A model helicopter's two side walls need crosspieces that also carry equipment between them. One design serves four places: two for the landing gear, one for belt rollers and one for a guide plate.

Datum: the block's centre; y across the machine.

- Hold the walls' inner faces at y = ±20 mm.
- Each wall has two M3 screws, 4.5 mm either side of centre, and a three-sided locating rim, 16.2 mm wide inside and open toward the equipment; its closed side lies 4.1 mm from the block's centre.
- The equipment bolts to one broad face with two M3 screws at y = ±12.5 mm.
- Worst load: a landing pushes up on that face with 191 N.
- Outdoor use; keep it light.
- 6,000 a year.

The rims and the wall spacing ask for a plain bar, 16 × 8 × 40 mm, so I saw it from flat 6061-T6 stock. Only the two ends are faced, because they set the distance between the walls. The sawn bar's other sides need no machining.

Six M3 threads do all the fastening. Four enter the ends, 7 mm deep. Two go right through the 8 mm thickness, so the equipment can hang from either face and one part suits all four places. The end threads run past the cross threads with 1.5 mm of metal between them.

A 12 mm hole through the middle takes out 2.4 g and leaves 5 mm to each cross thread. At 191 N the stress is low. The thread lengths and the wall spacing set the size.

CAD program (CadQuery, mm):

```python
"""Cross block."""

import cadquery as cq

PITCH = {2: 0.4, 2.5: 0.45, 3: 0.5, 4: 0.7, 5: 0.8}
FRAME_IN = 20
BLOCK = (16, 2 * FRAME_IN, 8)
BLOCK_SIDE_HOLES, BLOCK_FACE_HOLES = 4.5, 12.5
BLOCK_TAP, BLOCK_BORE = 7, 12


def tap_drill(d):
    return round(d - PITCH[d], 2)


def tapped(d, depth):
    """A blind thread, drilled three pitches deeper."""
    drill = tap_drill(d)
    drilled = depth + 3 * PITCH[d]
    return (
        cq.Workplane("XY")
        .polyline([
            (0, 0),
            (d / 2, 0),
            (d / 2, depth),
            (drill / 2, depth),
            (drill / 2, drilled),
            (0, drilled + 0.3 * drill),
        ])
        .close()
        .revolve(360, (0, 0), (0, 1))
    )


block_taps = (
    tapped(3, BLOCK_TAP)
    .translate((BLOCK_SIDE_HOLES, -FRAME_IN, 0))
    .mirror("YZ", union=True)
    .mirror("XZ", union=True)
)

result = (
    cq.Workplane("XY")
    .box(*BLOCK)
    .faces(">Z")
    .workplane(origin=(0, 0, 0))
    .hole(BLOCK_BORE)
    .faces(">Z")
    .workplane(origin=(0, 0, 0))
    .pushPoints([(0, -BLOCK_FACE_HOLES), (0, BLOCK_FACE_HOLES)])
    .hole(3)
    .cut(block_taps)
)
```
